A gripper's crosshead slides up and down on two of these pins, which keep it square and take its side load.

- Datum: the top face of the aluminium bracket in which the pin stands.
- Below the datum: a hole of 4.5 mm, 13 mm deep, with a 0.3 mm chamfer at its mouth. The pin is fixed here and must stand at a repeatable height.
- Above it: a lined plain bush of 6 mm bore, 10 mm long, which travels between 3.6 and 27.4 mm. The two pins' spacing error has to be absorbed in the fit.
- Free height above the datum: 38 mm; over one of the pins a lamp and its leads take up about 3 mm of it.
- Load: 110 N sideways at 21.4 mm, when one finger meets the part first and takes all the thrust.
- Life: 1 million strokes, indoors, some dust.
- 1,000 pins a year.

A lined bush wants a hard, smooth pin, so this one is turned from 42CrMo4, hardened and ground. The sliding length is 5.94 mm in diameter. That 0.06 mm under the bush also takes up the error in the spacing of the two pins.

The foot is 4.52 mm across and 12 mm long, a 0.02 mm press in the bracket. The step between the diameters lands on the bracket's face and sets the height without a gauge.

Bending is greatest at that step: 110 × 21.4 = 2,354 N mm on a 4.52 mm section gives 260 N/mm², well within hardened steel. A 0.3 mm radius eases the corner and lies in the chamfer of the hole, so the shoulder still seats.

The pin stands 29 mm proud, 1.6 mm beyond the bush's highest position. Both ends have 0.6 mm chamfers, for pressing in and for threading on the bush.

The part in build123d (millimetres):

```python
"""Guide pin, foot down: z = 0 is the lower end of the foot, and the bracket's top face lies at z = 12."""

from build123d import *

LEAD_IN = 0.3  # chamfer at the mouth of the bracket's hole; the pin's ends have twice as much
SLIDE = 0.06  # comes off each of the two guide pins, and takes up the error of their spacing
GUIDE_D = 6
GUIDE_L = 41
GUIDE_FOOT_D = 4.5
GUIDE_DEPTH = 12
GUIDE_PRESS = 0.02
GUIDE_ROOT_R = LEAD_IN  # under the pin's shoulder; it lies in the chamfer of the bracket's hole


def turned(points):
    """A half section (r, z) to revolve about Z."""
    with BuildSketch(Plane.XZ) as section:
        with BuildLine():
            Polyline(*points, close=True)
        make_face()
    return section.sketch


def guide_section():
    """The foot that is pressed into the bracket up to its shoulder, and the length on which the crosshead slides."""
    foot, r, c = (GUIDE_FOOT_D + GUIDE_PRESS) / 2, (GUIDE_D - SLIDE) / 2, 2 * LEAD_IN
    return [(foot - c, 0), (foot, c), (foot, GUIDE_DEPTH), (r, GUIDE_DEPTH), (r, GUIDE_L - c), (r - c, GUIDE_L)]


with BuildPart() as pin:
    revolve(turned([(0, 0), *guide_section(), (0, GUIDE_L)]), Axis.Z)
    shoulder = pin.edges().filter_by(GeomType.CIRCLE).filter_by_position(Axis.Z, GUIDE_DEPTH - LEAD_IN, GUIDE_DEPTH + LEAD_IN)
    fillet(shoulder.sort_by(SortBy.RADIUS)[0], GUIDE_ROOT_R)

result = pin.part
```
